At the tip of each track flipper on a seabed crawler, the rubber track turns round a free wheel. The wheel sits between two plates 52 mm apart, on a fixed 12 mm pin, with two flanged plastic bushes: 14 mm outside, 11 mm deep, flanges 1 mm thick. The track is 50 mm wide and its pitch line runs at 64 mm radius here. Cross ribs on its inside, 13 mm apart, have their tops 4 mm inside the pitch line. A guide rib along its middle tapers from 10 mm wide at its root, 1.5 mm inside the pitch line, to 6 mm at its top, 7.5 mm inside the pitch line; it must keep the track on in a skid turn. Track pull and a knock on the tip load the wheel with about 1 kN. Mud and sand get in everywhere. Eight wheels are needed a year.

Sea water rules out steel bearings, and nylon would swell, so the wheel is acetal, turned from bar and left bare. The rib tops run on it, which makes it 120 mm across. At 49 mm wide it leaves 1 mm of end play between the plates once the bush flanges are on.

A groove 11 mm wide and 4 mm deep round the middle takes the guide rib with 0.5 mm to spare at its top. The rib is 8.3 mm wide where it enters the groove, which leaves 1.3 mm at each side; the track's edge may touch a plate, 1 mm away, before the rib bears. Solid, the wheel would be heavy at the flipper's tip, so both sides are recessed to a 6 mm web and a 28 mm hub, with 5 mm of rim left, also under the groove. Six 25 mm holes through the web let mud pass. The bore is 13.94 mm, a press fit for the bushes. They see 1,000 N / (2 × 12 × 12 mm²) = 3.5 MPa, a light load for a plain bush.

The model, in OpenSCAD:

```openscad
// Idler.

$fn = 192;

eps = 0.01;

EDGE = 0.5;  // lead-in chamfer of turned pieces
RIB_R = 2.5;
TRACK_IN = 1.5;
KEEL_ROOT = 10;
KEEL_H = 6;
KEEL_PLAY = 0.5;
KEEL_SLOT = KEEL_ROOT + 2 * KEEL_PLAY;
KEEL_DEPTH = KEEL_H + KEEL_PLAY;
TIP_R = 64;
WHEEL_W = 49;
WHEEL_WEB = 6;
WHEEL_RIM = 5;
WHEEL_RING = 21;  // the ring is the width that lies under the guide groove
IDLER_HUB = 28;
IDLER_R = TIP_R - TRACK_IN - RIB_R;
MUD_HOLES = 6;
IDLER_MUD = [68, 25];  // bolt circle, hole diameter
IDLER_BUSH = [12, 14, 12, 20, 1];
BUSH_TIGHT = 0.06;

RING_DOWN = (WHEEL_W - WHEEL_RING) / 2;
WEB_DOWN = (WHEEL_W - WHEEL_WEB) / 2;
IDLER_GROOVE = [2 * (TIP_R - TRACK_IN - KEEL_DEPTH), (WHEEL_W - KEEL_SLOT) / 2, KEEL_SLOT];  // bottom diameter, from z, width
IDLER_RECESS = [2 * (IDLER_R - WHEEL_RIM), IDLER_GROOVE[0] - 2 * WHEEL_RIM];

// Half section of a ring along z, with a chamfer on each edge.
module section(outside, inside, width, edge = EDGE) {
    ro = outside / 2;
    ri = inside / 2;
    polygon([
        [ri + edge, 0], [ro - edge, 0],
        [ro, edge], [ro, width - edge],
        [ro - edge, width], [ri + edge, width],
        [ri, width - edge], [ri, edge]
    ]);
}

// Recess between hub and rim, sunk to the same depth from both faces.
module recess(diameter, depth) {
    for (z = [-eps, WHEEL_W - depth])
        translate([IDLER_HUB / 2, z])
            square([(diameter - IDLER_HUB) / 2, depth + eps]);
}

module wheel() {
    difference() {
        rotate_extrude()
            difference() {
                section(2 * IDLER_R, IDLER_BUSH[1] - BUSH_TIGHT, WHEEL_W);
                translate([IDLER_GROOVE[0] / 2, IDLER_GROOVE[1]])
                    square([IDLER_R, IDLER_GROOVE[2]]);
                recess(IDLER_RECESS[0], RING_DOWN);
                recess(IDLER_RECESS[1], WEB_DOWN);
            }
        for (k = [0 : MUD_HOLES - 1])
            rotate([0, 0, 360 * k / MUD_HOLES])
                translate([IDLER_MUD[0] / 2, 0, -eps])
                    cylinder(d = IDLER_MUD[1], h = WHEEL_W + 2 * eps);
    }
}

wheel();
```
